Design the top covering of a drone's left wing, which also stiffens the wing against twist. The datum is the leading edge at the root; sizes run aft, outboard and up.

The section is constant, with a 505 mm chord. A nose rod of 20.4 mm diameter is centred 11 aft. The upper spar cap is 20 mm wide, centred 152 aft, and its flat top is 46.2 up. The rear spar, 3 mm thick, stands 395 aft. Ribs follow every 160 mm, and the tip rib's inner face is 1,754 out. The fuselage's side is upright, while the wing rises by 2.3 degrees and is set 2 degrees nose-up. Its root stands 0.3 mm off the fuselage.

The flap occupies 110 to 868 outboard, and the aileron 872 to 1,670. Both turn about lines 400 aft; the aileron's hinges are fixed under this covering. A 3 g gust loads the wing with about 750 Pa. It flies in rain. We build 12 a year.

Because the chord is constant, the covering bends in one direction only, so a single flat sheet will do. I take 0.8 mm plywood, laser-cut with its cut-outs and bent hot over a form. It is glued to every rib, which leaves free spans of 160 mm under 750 Pa.

Round the nose rod, the outer radius is 11 mm. It then opens through 32, 95 and 314 mm. From 141 to 180 mm aft the sheet is flat, so the spar cap is glued over its full width. Behind that come a gentle 850 mm radius and a straight run to the trailing edge.

Over the flap and the aileron, the sheet stops 397 to 398 mm aft, just past the rear spar. It keeps its full chord at the root and the tip, with 2.5 mm of end play beside the moving surfaces. The root edge is cut at 2.3 degrees, so it stands parallel to the fuselage. The outside is painted white against rain.

The part in FreeCAD (millimetres):

```python
"""Left upper skin. The origin is the leading edge at the root; x runs forward, so places aft are negative, y outboard and z up."""

import math
import FreeCAD as App
import Part
from FreeCAD import Vector

SKIN = 0.8
PLATE = 6
HALF = 122
WING_X, WING_Z, CHORD, PANEL, DIHEDRAL, INCIDENCE = 242, 46, 505, 1760, 2.3, 2
NOSE_R, LAND = 11, 1.2  # LAND: the flat between two arcs of a skin
FOIL = [(NOSE_R, 30), (32, 27), (95, 13), (314, 20)], -180, (850, 10.62)
HINGE_X, HINGE_GAP, END_GAP, FLAP_Y, AILERON_Y = -400, 2, 2.5, 110, 872
SURFACE_LENGTH = {"Flap": 758, "Aileron": 798}
SURFACES = {"Flap": (-1, FLAP_Y), "Aileron": (1, AILERON_Y)}  # hinged skin, start
ROOT_GAP = 0.3


def sin(a):
    return math.sin(math.radians(a))


def cos(a):
    return math.cos(math.radians(a))


X, Y = Vector(1, 0, 0), Vector(0, 1, 0)


def block(x0, x1, y0, y1, z0, z1):
    """A box, by its limits."""
    corner = Vector(min(x0, x1), min(y0, y1), min(z0, z1))
    return Part.makeBox(abs(x1 - x0), abs(y1 - y0), abs(z1 - z0), corner)


def walk(path, offset=0):
    """The straights (a, b) and arcs (a, middle, b) of a path (start, heading, steps) in the XZ plane, offset to its left.
    A step is a length, or (radius, angle) with left turns positive."""
    start, heading, steps = path
    left = lambda h: Vector(-sin(h), 0, cos(h))
    here, out = Vector(start[0], 0, start[1]), []
    for step in steps:
        if isinstance(step, tuple):
            r, angle = math.copysign(step[0], step[1]), step[1]
            centre = here + left(heading) * r
            out.append([centre - left(heading + angle * k) * (r - offset) for k in (0, 0.5, 1)])
            heading += angle
            here = centre - left(heading) * r
        else:
            ahead = here + left(heading - 90) * step
            out.append([p + left(heading) * offset for p in (here, ahead)])
            here = ahead
    return out


def curves(segments):
    return [(Part.LineSegment(*s) if len(s) == 2 else Part.Arc(*s)).toShape() for s in segments]


def between(a, b):
    """The face between two runs of segments that go the same way."""
    return Part.Face(Part.Wire(curves([*a, [a[-1][-1], b[-1][-1]], *(s[::-1] for s in b[::-1]), [b[0][0], a[0][0]]])))


def band(path, thickness):
    """The section of a bent sheet that lies to the left of the path: here the path is its outer face."""
    return between(walk(path), walk(path, thickness))


def skin_path():
    """The upper wing skin's outer face from nose to trailing edge."""
    arcs, flat_end, aft = FOIL
    steps = [s for arc in arcs for s in (LAND, arc)][1:]
    end = lambda: walk(((0, 0), 90, steps))[-1][-1].x
    steps += [end() - flat_end, aft]
    return (0, 0), 90, [*steps, (end() + CHORD) / cos(aft[1])]


WING = App.Placement(Vector(WING_X, HALF, WING_Z), App.Rotation(X, DIHEDRAL) * App.Rotation(Y, -INCIDENCE))

SPAN_END = PANEL - PLATE  # skins and spars end on the tip rib

face = 1

section = band(skin_path(), SKIN)
section.translate(Vector(0, -5, 0))
skin = section.extrude(Y * (SPAN_END + 5))

root = block(-400, 400, HALF + ROOT_GAP - 50, HALF + ROOT_GAP, -100, 200)
skin = skin.cut(root.transformed(WING.inverse().toMatrix()))

for kind, (hinged, start) in SURFACES.items():
    edge = HINGE_X + (HINGE_GAP if hinged == face else 3)
    skin = skin.cut(block(edge, -CHORD - 5, start - END_GAP, start + SURFACE_LENGTH[kind] + END_GAP, -60, 60))

result = skin.removeSplitter()
Part.show(result)
```
